- Joins two frame tubes at a right angle at each corner of a saw's control box, and forms the box's visible outer corner.
- Tubes: aluminium, 50 x 120 outside with 4 mm walls and long edges rounded by 4.5, the 120 running from front to back. Each ends at one side of a 50 x 50 corner square.
- Each tube has a 4.5 hole in its rear wall, on the centreline, 13 from its end. An M4 screw comes through it from behind.
- The tubes are saw-cut and slightly uneven inside, so the joint needs some play. The box's back must still come out flat.
- Load: the operator swings the box by handles on its sides.
- Hands rub along the outer corner. Wet and dusty.
- 480 a year.

Seen from the front, the corner has one constant section, so it is extruded in 6063 and sawn into 120 mm lengths. At 480 pieces that is about 58 m of bar a year from one hollow-section die. Milling from solid could not make the long square hollows.

The section is a 50 square with its outer edge rounded by 25, and two tenons 25 long and 41 wide. The tubes are 42 inside, which gives 1 mm of play. Each tenon has two 13 mm square hollows with a 9 mm web between them, and the M4 thread runs 12 deep into that web.

One milling step then cuts the tenons back, 4.2 at the rear and 4.8 at the front, so that they enter tubes 112 high inside. The screw pulls each tenon against the tube's rear wall. Nearly all the play therefore ends up at the front, and with rear walls of exactly 4 mm the rear faces line up within 0.2. A thinner wall adds to the 0.2, and a thicker one takes from it.

Hands rub along the outer corner, so the outer edges of both sawn ends are rounded by 4.5, like the tubes. Left square, they would be sharp and stand 1.9 mm proud of the tubes' rounded edges. A corner-rounding cutter runs along them once the tenons are cut back.

The model, in build123d:

```python
"""Case corner; z (UP) points to the box's front, and the origin is the middle of the 50 square, halfway along the piece."""

from build123d import *

UP = (0, 0, 1)
RIGHT = (1, 0, 0)
SIDES = (-1, 1)


def grid(dx, dy, x=0, y=0):
    """The corners of a rectangle about (x, y), anticlockwise."""
    return [(x + i * dx / 2, y + j * dy / 2) for i, j in ((-1, -1), (1, -1), (1, 1), (-1, 1))]


def row(pitch, count, middle=0):
    return [middle + (k - (count - 1) / 2) * pitch for k in range(count)]


G14, G12 = 13.157, 20.955  # ISO 228 pipe threads G1/4 and G1/2
PITCH = {4: 0.7, 5: 0.8, 6: 1, 8: 1.25, 10: 1.5, 12: 1.75, 16: 2, 20: 2.5, G14: 1.337, G12: 1.814}
TAP_DRILL = {4: 3.3, 5: 4.2, 6: 5, 8: 6.8, 10: 8.5, 12: 10.2, 16: 14, 20: 17.5, G14: 11.8, G12: 19}
PROFILE = (50, 120, 4)
PROFILE_R = 4.5  # the tubes' long edges, and the corner's outer edges that continue them
CORNER_ROUND = 25
TENON = 25
TENON_W = 41
TENON_SCREW = 13
TENON_STEPS = (4.2, 4.8)  # back, front: a tenon is screwed against the tube's back wall and has its play in front
CORNER_HALF = [(-PROFILE[0] / 2 + x, y) for x,
               y in ((0, PROFILE[0] / 2), (0, TENON_W / 2), (-TENON, TENON_W / 2), (-TENON, -TENON_W / 2), (0, -TENON_W / 2))]
CORNER_SECTION = [(PROFILE[0] / 2, PROFILE[0] / 2, CORNER_ROUND), *CORNER_HALF, (-PROFILE[0] / 2, -PROFILE[0] / 2),
                  *[p[::-1] for p in CORNER_HALF[::-1]]]
CORNER_HOLLOWS = [grid(13, 13, *(-PROFILE[0] / 2 - TENON_SCREW, v)[::k]) for v in row(22, 2) for k in SIDES]
CORNER_STEPS = [((-PROFILE[0] / 2 - TENON - 1, -PROFILE[0] / 2), (-PROFILE[0] / 2, PROFILE[0] / 2))[::k] for k in SIDES]


def at(x=0, y=0, z=0, up=UP, turn=0):
    """A place whose z points along up; laid on its side, its y points to the sky."""
    along = RIGHT if abs(up[2]) == 1 else Vector(UP).cross(Vector(up))
    return Location(Plane((x, y, z), x_dir=along, z_dir=up)) * Rot(0, 0, turn)


def level(spots, z):
    return [(x, y, z) for x, y in spots]


def block(xs, ys, zs, mode=Mode.ADD):
    with Locations(tuple(sum(v) / 2 for v in (xs, ys, zs))):
        Box(*(abs(v[1] - v[0]) for v in (xs, ys, zs)), mode=mode)


def rods(d, spots, length, way=UP, mode=Mode.ADD):
    with Locations(*[at(*spot, up=way) for spot in spots]):
        Cylinder(d / 2, length, align=(Align.CENTER, Align.CENTER, Align.MIN), mode=mode)


def drilled(d, spots, depth, way):
    rods(d, spots, depth, way, Mode.SUBTRACT)


def tapped(size, spots, depth, way):
    """Blind threads, with the tap drill three pitches deeper."""
    drilled(size, spots, depth, way)
    drilled(TAP_DRILL[size], spots, depth + 3 * PITCH[size], way)


def shape(corners, plane=Plane.XY):
    """A polygon; a corner's third number is its radius."""
    with BuildSketch(plane) as sketch:
        Polygon(*[c[:2] for c in corners], align=None)
        for x, y, r in (c for c in corners if len(c) == 3):
            fillet(sketch.vertices().sort_by_distance((x, y, 0))[0], r)
    return sketch.sketch


def plate(corners, t, z=0, mode=Mode.ADD):
    extrude(shape(corners, Plane.XY.offset(z)), t, dir=UP, mode=mode)


w, deep, _ = PROFILE
with BuildPart() as part:
    plate(CORNER_SECTION, deep, -deep / 2)
    for hollow in CORNER_HOLLOWS:
        plate(hollow, deep, -deep / 2, Mode.SUBTRACT)
    for s, step in zip(SIDES, TENON_STEPS):
        for xs, ys in CORNER_STEPS:
            block(xs, ys, (s * (deep / 2 - step), s * deep / 2), Mode.SUBTRACT)
    for end in (0, -1):  # the outer edges of both sawn ends, where hands rub
        fillet(part.edges().group_by(Axis.Z)[end].sort_by(Axis((0, 0, 0), (1, 1, 0)))[-3:], PROFILE_R)
    tapped(4, level([(-w / 2 - TENON_SCREW, 0), (0, -w / 2 - TENON_SCREW)], TENON_STEPS[0] - deep / 2), 12, UP)

result = part.part
```
